This piece joins the fixed arm of a long-reach hand clamp to its sheet-metal handle. The datum is the moving jaw's pivot; x runs rearward, y away from the moving jaw.

- Arm: a channel 7.2 mm wide inside, open toward the throat, held by 6 mm rivets at (-36.0, 65.5) and (-52.0, 65.1). Its walls end 8 mm behind the first rivet. Inside, its back lies 11.2 mm from the rivet line, with 2.7 mm corner radii; its open edge is 9 mm from that line, on the throat side.
- Handle: two cheeks 8.5 mm apart, with a 6 mm rivet at (-8, 17). The handle's axis drops 12 degrees rearward. Its round back, 2 mm thick, begins 3 mm behind the pivot; the outer face is 21.75 mm from the pivot, square to that axis.
- Keep 10 mm clear round the pivot for the moving jaw.
- Load: 500 N in +y at (-281, 6.5).
- The joint to the handle is permanent and must not work loose.
- Workshop damp and weld spatter; 20,000 a year.

The load puts 500 N x 245 mm = 122 Nm on the section at the rear arm rivet. A tang 7 mm thick and 18.5 mm deep, less its hole, sees about 330 MPa there. That calls for hardened alloy steel, so I choose 42CrMo4, drop forged flat with 5 degrees of draft and 1.5 mm edge radii, then ground and drilled.

The body is 8.45 mm thick. The 0.05 mm left between the cheeks is a gap that copper braze fills, and the rivet holds the piece in the furnace. Hardening comes after brazing. Nickel plating follows, since bare 42CrMo4 would rust in workshop damp.

The heel is notched to straddle the handle's back. Its upper part lies on the outside of the back, where the clamp load presses it down, and a tongue enters the channel below. The heel's lower edge stays 10.3 mm from the pivot. Only the tang is thinned, to enter the arm with 0.2 mm of play.

CAD program (FreeCAD, mm):

```python
"""Fixed root. The origin is 6.5 mm in +y from the moving jaw's pivot: add 6.5 to y here for the brief's y."""

import math

import FreeCAD as App
import Part
from FreeCAD import Vector

Z_AXIS = Vector(0, 0, 1)
PIVOT_A = Vector(0, -6.5, 0)  # the moving jaw's pivot, the brief's datum
ROOT_RIVET = Vector(-8, 10.5, 0)
HANDLE_ANGLE = -12
HANDLE = App.Placement(PIVOT_A, App.Rotation(Z_AXIS, HANDLE_ANGLE))  # frame of the handle
SCREW_Y = 15.5  # the axis of the handle's round back, in that frame
RIVET_D = 6
TIGHT_HOLE = RIVET_D + 0.1
ARM_L = 243
ARM_BACK = 13
ARM_EDGE = -9
RIVET_SPAN, RIVET_PITCH, ARM_TILT = 227, 16, 1.5
ARM_HOLES = [(RIVET_SPAN / 2, 0), (RIVET_SPAN / 2 - RIVET_PITCH, 0)]
UPPER_ARM = App.Placement(Vector(-149.5, 56, 0), App.Rotation(Z_AXIS, ARM_TILT))
SHEET = 2
CHANNEL = 8.5
WIDTH = CHANNEL + 2 * SHEET
BACK_Y = SCREW_Y + WIDTH / 2
FLOOR_X = 3
TANG_T = 7
DRAFT = 5
EDGE_R = 1.5
FIXED_ROOT_T = CHANNEL - 0.05
TANG_X, TANG_TOP, TANG_PLAY = RIVET_SPAN / 2 - RIVET_PITCH - 8.5, 9.5, 0.3  # in the arm's frame
ROOT_HOLES = [UPPER_ARM.multVec(Vector(x, y, 0)) for x, y in ARM_HOLES]
FIXED_ROOT_BACK, FIXED_ROOT_THROAT = [(-13.3, 69.2, 22), (2.7, 24.5, 8)], [(-21.5, 21, 40), (-29.5, 50, 6)]
HEEL_X, NOTCH_X, TONGUE_Y = 10.5, FLOOR_X - 1.6, 16.5  # the root's notch straddles the handle's back
HEEL = [
    (HEEL_X, 28.4, 4),
    (HEEL_X, BACK_Y, 2.2),
    (NOTCH_X, BACK_Y, 1.5),
    (NOTCH_X, TONGUE_Y, 1.5),
    (HEEL_X, TONGUE_Y, 2.4),
    (HEEL_X, 11, 2.4),
    (-5, 10, 8),
    (-19, 2, 3),
]


def profile(corners):
    """The arcs (start, centre, end) that round clockwise corners (x, y, radius)."""
    points = [Vector(x, y, 0) for x, y, _ in corners]
    arcs = []
    for i, (_, _, r) in enumerate(corners):
        point = points[i]
        before = (points[i - 1] - point).normalize()
        after = (points[(i + 1) % len(points)] - point).normalize()
        half_angle = before.getAngle(after) / 2
        setback = r / math.tan(half_angle)
        centre = point + (before + after).normalize() * (r / math.sin(half_angle))
        arcs.append((point + before * setback, centre, point + after * setback))
    return arcs


def placed(frame, corners):
    """Corners given in that frame."""
    points = [(frame.multVec(Vector(x, y, 0)), r) for x, y, r in corners]
    return [(p.x, p.y, r) for p, r in points]


def forging(corners, thick):
    """A flat drop forging, drafted from the parting plane, with round edges."""
    height = thick / 2
    inset = height * math.tan(math.radians(DRAFT))
    arcs = profile(corners)
    walls = []
    for i, (start, centre, end) in enumerate(arcs):
        back = arcs[i - 1][2] - start  # along the straight side before this arc
        inward = Vector(-back.y, back.x, 0).normalize() * inset
        slope = Part.makeLine(start, start + inward + Vector(0, 0, height))
        a, b = start - centre, end - centre
        walls.append(slope.extrude(back))
        walls.append(slope.revolve(centre, a.cross(b), math.degrees(a.getAngle(b))))

    edges = [e for wall in walls for e in wall.Edges]
    bottom = [e for e in edges if e.BoundBox.ZMax < height / 2]
    top = [e for e in edges if e.BoundBox.ZMin > height / 2]
    ends = [Part.Face(Part.Wire(Part.sortEdges(outline)[0])) for outline in (bottom, top)]
    skin = Part.makeCompound(walls + ends)
    skin.sewShape()
    half = Part.makeSolid(skin)
    half = half.makeFillet(EDGE_R, [e for e in half.Edges if e.BoundBox.ZMin > height / 2])
    return half.fuse(half.mirror(Vector(0, 0, 0), Z_AXIS)).removeSplitter()


def root_forging(arm, corners, thick):
    """A jaw root, its tang thinned to enter that arm."""
    tang = placed(arm, [(TANG_X, ARM_EDGE, 2.5), (TANG_X, TANG_TOP, 2.5)])
    x0, x1, y0, y1 = TANG_X - 5, ARM_L / 2 + TANG_PLAY, ARM_EDGE - TANG_PLAY, ARM_BACK + 5
    sections = []
    for d in (0, 2):  # walls at 45 degrees
        z = TANG_T / 2 + d
        sections.append(
            Part.makePolygon(
                [
                    Vector(x0 - d, y0 - d, z),
                    Vector(x1 + d, y0 - d, z),
                    Vector(x1 + d, y1 + d, z),
                    Vector(x0 - d, y1 + d, z),
                    Vector(x0 - d, y0 - d, z),
                ]
            )
        )
    seat = Part.makeLoft(sections, True, True)
    root = forging(tang + corners, thick)
    for step in (seat, seat.mirror(Vector(0, 0, 0), Z_AXIS)):
        step.Placement = arm
        root = root.cut(step)
    return root


holes = [
    Part.makeCylinder(TIGHT_HOLE / 2, 60, Vector(p.x, p.y, -30))
    for p in [*ROOT_HOLES, ROOT_RIVET]
]

result = root_forging(
    UPPER_ARM, FIXED_ROOT_BACK + placed(HANDLE, HEEL) + FIXED_ROOT_THROAT, FIXED_ROOT_T
)
for hole in holes:
    result = result.cut(hole)
result = result.removeSplitter()
Part.show(result)
```
